- Carries a small servo motor above the reducer that turns a robot's gripper, and keeps that reducer's grease in.
- Heights are from the top of the steel floor plate it stands on.
- Reducer: 128 mm body up to 17 mm, gears up to 27 mm, on the same axis.
- Motor: its face at 67 mm, shaft down, pilot 70 mm, flange 80 mm square, four M6 on 90 mm whose screws reach 11 mm deep.
- Walls on three sides stand 88 mm from the axis.
- Grease must go in, and air out, through two M10 x 1 plugs with the motor in place.
- Motor: 2.7 kg, 9.6 N m peak.
- 150 a year; painted outside.

The forces are small. Alignment and tightness matter, so the cup is one turned piece of S355, welded to the floor all round. The motor's face, pilot and threads are cut after that weld, true to the reducer.

A 130 mm bore clears the reducer by 1 mm all round. With 7.5 mm of wall the outside is 145 mm, which leaves 15.5 mm to the box's walls.

The top is 20 mm thick. The M6 threads are 13 mm deep and their drilled holes end inside the metal, so grease can't creep up the screws. Below the top, 20 mm stays free above the gears.

The plug holes sit 55 mm from the axis, on opposite sides. There they open into the bore, and the plugs clear the motor's flange.

CAD program (OpenSCAD, mm):

```openscad
// Motor cup.

$fn = 96;
eps = 0.01;

FIT = 0.04;
FACED = 1;

MOTOR_PILOT = 70;
MOTOR_CIRCLE = 90;
MOTOR_SCREW = 6;
MOTOR_SCREW_PITCH = 1;
MOTOR_SCREW_DEEP = 13;

REDUCER_BODY = 128;
REDUCER_FLANGE_FROM = 36;

TOOL_GAP = 50;
PLUG = 10;
WRIST_HIGH = 62;
FLOOR_THICK = 20;
TOOL_INPUT_AT = REDUCER_FLANGE_FROM - WRIST_HIGH + FACED;
TOOL_MOTOR_AT = TOOL_INPUT_AT + TOOL_GAP;

CUP = 145;
CUP_HIGH = TOOL_MOTOR_AT + WRIST_HIGH - FLOOR_THICK;
CUP_TOP = 20;
CUP_PLUGS = [[0, 55], [0, -55]];

module bored(d, depth) {
    translate([0, 0, -depth - eps])
        cylinder(d = d, h = depth + 2 * eps);
}

// A blind thread, drilled three pitches deeper.
module tapped(screw, pitch, depth) {
    core = (screw - pitch) / 2;
    drilled = depth + 3 * pitch;
    rotate_extrude()
        polygon([
            [0, eps],
            [screw / 2, eps],
            [screw / 2, -depth],
            [core, -depth],
            [core, -drilled],
            [0, -drilled - 0.6 * core]
        ]);
}

module motor_cup_section() {
    bore = REDUCER_BODY / 2 + 1;
    pilot = (MOTOR_PILOT + FIT) / 2;
    outer = CUP / 2;
    edge = 1;
    inner_edge = 0.5;
    polygon([
        [bore, inner_edge],
        [bore + inner_edge, 0],
        [outer - edge, 0],
        [outer, edge],
        [outer, CUP_HIGH - edge],
        [outer - edge, CUP_HIGH],
        [pilot + inner_edge, CUP_HIGH],
        [pilot, CUP_HIGH - inner_edge],
        [pilot, CUP_HIGH - CUP_TOP],
        [bore, CUP_HIGH - CUP_TOP]
    ]);
}

difference() {
    rotate_extrude($fn = 360)
        motor_cup_section();

    for (k = [0:3])
        rotate([0, 0, 45 + 90 * k])
            translate([MOTOR_CIRCLE / 2, 0, CUP_HIGH])
                tapped(MOTOR_SCREW, MOTOR_SCREW_PITCH, MOTOR_SCREW_DEEP);

    // grease in and air out
    for (p = CUP_PLUGS)
        translate([p[0], p[1], CUP_HIGH])
            bored(PLUG, CUP_TOP);
}
```
